A spray nozzle has to hang below each rotor, just outward of its axis, on a crop-spraying drone, fed from a hose under the arm. The part wanted carries the liquid and holds the nozzle. Measure x outward from the rotor axis and z from the inlet's axis.

- Inlet end at x = -118. Nozzle end at x = 52, z = -162, pointing level outward.
- Push-in fittings for 12 mm tube at both ends, each gripping 14 mm of straight length.
- One clamp, 12 mm wide, centred at x = -88.
- An ignition module fills x = -35 to 35, down to z = -10.
- 1.2 l/min at 3 bar; the nozzle weighs about 50 g and shakes with the engine, which turns at 56 to 98 Hz in flight.
- Pesticide and liquid fertiliser inside and out.
- Needed: 300 a year.

The fittings fix the outside at 12 mm. I take 316L stainless steel tube with a 2 mm wall. Its 8 mm bore carries 1.2 l/min at only 0.4 m/s, and the tube is both pipe and bracket, though as a bracket it needs a second clamp near the nozzle.

Two bends in one plane do the job. From the inlet the tube runs level to x = -58, drops at 68° from level, and turns level again for the nozzle. That slope passes the ignition module with over 10 mm to spare.

The bends have a 30 mm centreline radius, so each uses up 20 mm of the straight on either side. This leaves 40 mm at the inlet, enough for fitting and clamp, and 24 mm at the nozzle, where the fitting takes 14 and the second clamp 8. At 2.5 diameters the radius is tight for hard tube, so it is bent annealed, and left bare.

On the first clamp alone the lance would ring only just above the engine's range. In 6061 of the same size, 13 N bends the nozzle end by 1 mm, and with about 60 g moving there that gives √(13,000 / 0.06) / 2π = 74 Hz. Steel alone only raises this to about 110, too near full throttle. So I ask the designer of the plate that the first clamp hangs from for a second clamp, 8 mm wide, at x = 33, which ends 1 mm short of the nozzle's fitting. Two 6 mm stainless steel rods hold it from that plate, at x = 48 and 34 mm to either side. There they take the place of two of the plate's M6 screws, and nuts hold them tight at both ends. With steel and rods the nozzle end takes over 150 N per mm, and even with 120 g moving there that gives √(150,000 / 0.12) / 2π = 178 Hz, well clear of 98. The lance must not fly without them.

The steel is there for the liquids. Anodising hardly reaches the middle of a long 8 mm bore, and copper sprays and acid fertilisers pit bare aluminium. At about 135 g the lance is 90 g heavier than in 6061. The teeth of push-in fittings hardly bite stainless steel, so each end also has a shallow groove for them, drawn 2 mm wide and 0.3 mm deep, with its middle 10 mm from the end. These three sizes are my own: the fitting's maker states the true ones, and they go into the program before any tube is cut.

The model, in OpenSCAD, is the tube with its two end grooves. The second clamp and its rods are pieces of their own.

```openscad
// Lance, of 316L stainless steel tube, drawn flat in the XY plane: x is the brief's x, and y is the brief's z.

$fn = 96;

LANCE_D = 12;
LANCE_WALL = 2;
LANCE_BEND = 30;
LANCE_SLOPE = 68;
LANCE_START = -118;
LANCE_KNEE = -58;
LANCE_END = 52;
LANCE_DROP = 162;
// for the fittings' teeth, its middle from each end; the fitting's maker states the true sizes
GROOVE_AT = 10;
GROOVE_W = 2;
GROOVE_DEPTH = 0.3;

BEND_STEPS = 34;
eps = 0.01;

// Distance from each corner of the path to the ends of its bend
bend_run = LANCE_BEND * tan(LANCE_SLOPE / 2);
upper_centre = [LANCE_KNEE - bend_run, -LANCE_BEND];
lower_centre = [LANCE_KNEE + LANCE_DROP / tan(LANCE_SLOPE) + bend_run, LANCE_BEND - LANCE_DROP];

function normal(heading) = [-sin(heading), cos(heading)];

// Stations along the centre line, each [point, heading]
function lance_path(extra = 0) = concat(
    [[[LANCE_START - extra, 0], 0]],
    [for (i = [0 : BEND_STEPS])
        let (h = -LANCE_SLOPE * i / BEND_STEPS)
        [upper_centre + LANCE_BEND * normal(h), h]],
    [for (i = [0 : BEND_STEPS])
        let (h = -LANCE_SLOPE * (1 - i / BEND_STEPS))
        [lower_centre - LANCE_BEND * normal(h), h]],
    [[[LANCE_END + extra, -LANCE_DROP], 0]]
);

// Round bar of radius r along the path
module rod(r, path) {
    n = $fn;
    last = len(path) - 1;
    points = [
        for (s = path, j = [0 : n - 1])
            let (a = 360 * j / n, p = s[0] + r * cos(a) * normal(s[1]))
            [p[0], p[1], r * sin(a)]
    ];
    sides = [
        for (i = [0 : last - 1], j = [0 : n - 1])
            let (k = (j + 1) % n)
            [i * n + j, (i + 1) * n + j, (i + 1) * n + k, i * n + k]
    ];
    start_cap = [for (j = [0 : n - 1]) j];
    end_cap = [for (j = [n - 1 : -1 : 0]) last * n + j];
    polyhedron(points, concat([start_cap], sides, [end_cap]), convexity = 6);
}

module groove() {
    rotate([0, 90, 0])
        difference() {
            cylinder(h = GROOVE_W, r = LANCE_D / 2 + 1, center = true);
            cylinder(h = GROOVE_W + 2 * eps, r = LANCE_D / 2 - GROOVE_DEPTH, center = true);
        }
}

difference() {
    rod(LANCE_D / 2, lance_path());
    rod(LANCE_D / 2 - LANCE_WALL, lance_path(eps));
    for (spot = [[LANCE_START + GROOVE_AT, 0, 0], [LANCE_END - GROOVE_AT, -LANCE_DROP, 0]])
        translate(spot)
            groove();
}
```
